A drone's landing gear hangs from its body in four clamps, each made of two halves round a horizontal leg tube. Design one half; it is used above the tube in two clamps and below it in the other two, against a half of the opposite hand.

Datum is the tube's axis. The tube is 18 mm across and must not be drilled. Two M4 cap screws, 37 mm apart, come up from below, and the line between them crosses the tube at 45°. Above, each screw enters a post with a foot 14 mm across, 13 mm over the axis. Below, the battery slides through with its top 16.5 mm under the axis.

The gear carries tank, liquid and battery: at full thrust up to about 160 N per clamp. It must not slip or mark the tube badly. Washed daily. 1,600 a year.

Without a hole in the tube, grip has to come from a close seat. Each half has a round seat of 18 mm, cut at 45° across it, and stops 0.3 mm short of the tube's axis. The 0.6 mm left between the halves lets the screws close on the tube. The load is only 80 N per screw.

The outline is a plain slot shape, 53 × 16 mm, and the back lies 13 mm from the axis to meet the posts. That leaves 4 mm over the tube's crown.

The screw heads are sunk 4.5 mm. Standing proud they would reach 17 mm below the axis and catch the battery, which passes at 16.5. Upper halves have the same counterbores, 8 mm wide, and the 14 mm foot of the post bridges them; one piece then serves in both positions. I mill it from 6061-T6, with outline and seat in one set-up.

CAD program (OpenSCAD, mm):

```openscad
// Leg saddle. Half of a clamp, above the axis of the leg tube, which crosses it at 45 degrees.

$fn = 96;
eps = 0.01;

M4_CLEAR = 4.5;
ROOT_SCREW_PITCH = 37;
LEG_D = 18;

// two halves clamp the undrilled leg tube aslant, under the posts
SADDLE_W = 16;
SADDLE_BACK = 13;
SADDLE_GAP = 0.3;
SADDLE_SINK = [8, 4.5];  // diameter, depth
SADDLE_SCREWS = [for (s = [1, -1]) [s * ROOT_SCREW_PITCH / 2, 0]];

module saddle_sketch() {
    hull()
        for (at = SADDLE_SCREWS)
            translate(at) circle(d = SADDLE_W);
}

module screw_hole() {
    translate([0, 0, SADDLE_GAP - eps])
        cylinder(d = M4_CLEAR, h = SADDLE_BACK - SADDLE_GAP + 2 * eps);
    translate([0, 0, SADDLE_BACK - SADDLE_SINK[1]])
        cylinder(d = SADDLE_SINK[0], h = SADDLE_SINK[1] + eps);
}

difference() {
    translate([0, 0, SADDLE_GAP])
        linear_extrude(SADDLE_BACK - SADDLE_GAP) saddle_sketch();
    for (at = SADDLE_SCREWS)
        translate(at) screw_hole();
    rotate([0, 90, -45])
        cylinder(d = LEG_D, h = 2 * ROOT_SCREW_PITCH, center = true);
}
```
